Pushed flat by a finger, this lever must draw a boat window's pane in by about its last 3 mm and then stay shut by itself. It turns 50° on a 5 mm pin between cheeks 24 mm apart, with a 10 mm disc spring, 0.4 mm high as fitted, on each side; the springs are slid in before the pin. From the pin, with the lever shut, a fixed catch offers two beads of 1.6 mm radius, centred 6.4 mm down and 1.3 mm towards the pane's middle, each 3.75 mm wide and 10.5 mm apart, on posts that begin 4.7 mm the other way and rise from a floor 13 mm down; between them a screw's head stands 0.2 mm above that floor. The pane's face is 7.7 mm down, its edge between the cheeks is 10.5 mm from the pin, and a rest sloping at 10° ends 11.5 mm from the pin. The seal pushes with 40 N, the sea raises that to 165 N, and 16,000 levers a year must stand salt and sun.

A thin tab and a loaded hook in one moulding need stiffness, so the lever is glass-filled nylon, PA6-GF30.

Two windows, 8 mm wide, let the catch's beads in on either side of a 4 mm web. Their floor is the hook. A 27° ramp draws the pane in, then a flat 8 mm below the pin takes over. The beads end 1.3 mm past the pin's centre, so the seal holds the lever shut with 40 x 1.3 = 52 N mm. The hook's outside has a 12.3 mm radius, which clears the catch's floor by 0.7 mm and the screw's head by 0.5 mm; its heel meets the end of the rest and limits the lift.

The tab is 4 mm thick and ends 36 mm from the pin. Its slope and a bevel leave 12 mm under the tip for a finger. On each flank, a half-round cradle 0.2 mm high stops the spring in line with the bore until the pin is in.

CAD program (CadQuery, mm):

```python
"""Lever."""

from math import asin, cos, radians, sin, tan
import cadquery as cq

DRAFT = 1
BARREL = 6.5
FORK_W = 24
PIN_BORE = 5.2
SPRING_D = 10
LEVER_W, TIP_W, TIP_Y, TIP_Z, TAPER_Y, TIP_CORNER = FORK_W - 0.6, 19, -36, 2.5, -22, 3
TAB_T, TAB_RISE, NECK_ROUND, TIP_ROUND = 4, 10, 6, 1
GRIP_Y, GRIP_PITCH, GRIP_L, GRIP_W, GRIP_DEPTH = -24, 5.8, 14.5, 2.4, 0.5
FINGER_L, FINGER_H = 4, 2  # bevel under the tip
LEVER_TRAVEL, HOOK_Z, HOOK_SWEEP, NOSE_Y, RAMP = 50, -8, 12.3, 4.4, 27  # hook
HUB, WEB_W, WINDOW_W, WINDOW_TOP, STOP_Y = 4.1, 4, 8, 1.3, -11.5
DRAG_H = 0.4
DRAG_SEAT = FORK_W / 2 - DRAG_H
DRAG_SLOT, CRADLE_D, CRADLE_H = SPRING_D + 0.3, 12.4, 0.2  # a half-round cradle under each spring


def drafted(sketch, height):
    """A prism that narrows both ways from its parting at z = 0."""
    return cq.Workplane("XY").placeSketch(sketch).extrude(height, taper=DRAFT).mirror("XY", union=True)


def tab_under(y):
    """The height of the shut lever's underside."""
    return TIP_Z + (TIP_Y - y) * tan(radians(TAB_RISE))


def lever_windows(reach=8):
    """Room for the prongs. Its floor is the hook: a ramp that draws the pane in by 3, then a flat past dead centre."""
    nose = (NOSE_Y, HOOK_Z - NOSE_Y * tan(radians(RAMP)))
    middle = (WEB_W + WINDOW_W) / 2
    window = (
        cq.Workplane("YZ", origin=(WEB_W / 2, 0, 0))
        .moveTo(reach, WINDOW_TOP)
        .lineTo((HUB ** 2 - WINDOW_TOP ** 2) ** 0.5, WINDOW_TOP)
        .threePointArc((HUB * cos(radians(45)), -HUB * sin(radians(45))), (0, -HUB))
        .lineTo(-8, -HUB)
        .lineTo(-8, HOOK_Z)
        .lineTo(0, HOOK_Z)
        .lineTo(*nose)
        .lineTo(NOSE_Y, -14)
        .lineTo(reach, -14)
        .close()
        .extrude(WINDOW_W)
    )
    window = window.edges(cq.selectors.NearestToPointSelector((middle, 0, HOOK_Z))).fillet(3)
    window = window.edges(cq.selectors.NearestToPointSelector((middle, *nose))).fillet(0.5)
    return window.mirror("YZ", union=True)


heel, tip = asin(-STOP_Y / HOOK_SWEEP) - radians(LEVER_TRAVEL), TIP_Y + FINGER_L
side = cq.Workplane("YZ", origin=(-LEVER_W, 0, 0))
barrel = side.circle(BARREL).extrude(2 * LEVER_W)
tab = side.polyline([
    (TIP_Y, TIP_Z + FINGER_H), (tip, tab_under(tip)), (0, tab_under(0)), (0, tab_under(0) + TAB_T),
    (TIP_Y, TIP_Z + TAB_T),
]).close().extrude(2 * LEVER_W)
hook = (
    side.moveTo(NOSE_Y, -(HOOK_SWEEP ** 2 - NOSE_Y ** 2) ** 0.5)
    .threePointArc((0, -HOOK_SWEEP), (-HOOK_SWEEP * sin(heel), -HOOK_SWEEP * cos(heel)))
    .lineTo(-BARREL, 0)
    .lineTo(BARREL, 0)
    .close()
    .extrude(2 * LEVER_W)
)
lever = barrel.union(tab).union(hook)
lever = lever.edges(
    cq.selectors.NearestToPointSelector((0, -BARREL, tab_under(-BARREL) + TAB_T))
).fillet(NECK_ROUND)
lever = lever.edges(cq.selectors.NearestToPointSelector((0, TIP_Y, TIP_Z + TAB_T))).fillet(TIP_ROUND)

# the sides bend in to the tip along arcs tangent to the straight part
bend_r = (((LEVER_W - TIP_W) / 2) ** 2 + (TAPER_Y - TIP_Y) ** 2) / (LEVER_W - TIP_W)
half_bend = asin((TAPER_Y - TIP_Y) / bend_r) / 2
bend_x = LEVER_W / 2 - bend_r * (1 - cos(half_bend))
bend_y = TAPER_Y - bend_r * sin(half_bend)
plan = (
    cq.Sketch()
    .segment((LEVER_W / 2, TAPER_Y), (LEVER_W / 2, 10))
    .segment((LEVER_W / 2, 10), (-LEVER_W / 2, 10))
    .segment((-LEVER_W / 2, 10), (-LEVER_W / 2, TAPER_Y))
    .arc((-LEVER_W / 2, TAPER_Y), (-bend_x, bend_y), (-TIP_W / 2, TIP_Y))
    .segment((-TIP_W / 2, TIP_Y), (TIP_W / 2, TIP_Y))
    .arc((TIP_W / 2, TIP_Y), (bend_x, bend_y), (LEVER_W / 2, TAPER_Y))
    .assemble()
    .vertices("<Y")
    .fillet(TIP_CORNER)
)
lever = lever.intersect(drafted(plan, 15))

for way in (1, -1):  # each spring slides down between lever and cheek, until its cradle stops it in line with the bore
    cradle = (
        cq.Workplane("YZ", origin=(way * DRAG_SEAT - CRADLE_H, 0, 0))
        .moveTo(-CRADLE_D / 2, 0)
        .threePointArc((0, -CRADLE_D / 2), (CRADLE_D / 2, 0))
        .close()
        .extrude(2 * CRADLE_H)
    )
    slot = (
        cq.Workplane("YZ", origin=(way * DRAG_SEAT, 0, 0))
        .moveTo(-DRAG_SLOT / 2, BARREL)
        .lineTo(-DRAG_SLOT / 2, 0)
        .threePointArc((0, -DRAG_SLOT / 2), (DRAG_SLOT / 2, 0))
        .lineTo(DRAG_SLOT / 2, BARREL)
        .close()
        .extrude(way)
    )
    lever = lever.union(cradle).cut(slot)

lever = lever.cut(cq.Workplane("YZ", origin=(-LEVER_W / 2, 0, 0)).circle(PIN_BORE / 2).extrude(LEVER_W))
lever = lever.cut(lever_windows())

grip = cq.Plane(
    origin=(0, 0, tab_under(0) + TAB_T - GRIP_DEPTH),
    xDir=(1, 0, 0),
    normal=(0, sin(radians(TAB_RISE)), cos(radians(TAB_RISE))),
)
flare = tan(radians(TAB_RISE + DRAFT))
for i in (-1, 0, 1):
    groove = (
        cq.Workplane(grip)
        .center(0, GRIP_Y + i * GRIP_PITCH)
        .rect(GRIP_L, GRIP_W)
        .workplane(offset=1)
        .rect(GRIP_L + 2 * flare, GRIP_W + 2 * flare)
        .loft(ruled=True)
    )
    lever = lever.cut(groove)

result = lever
```
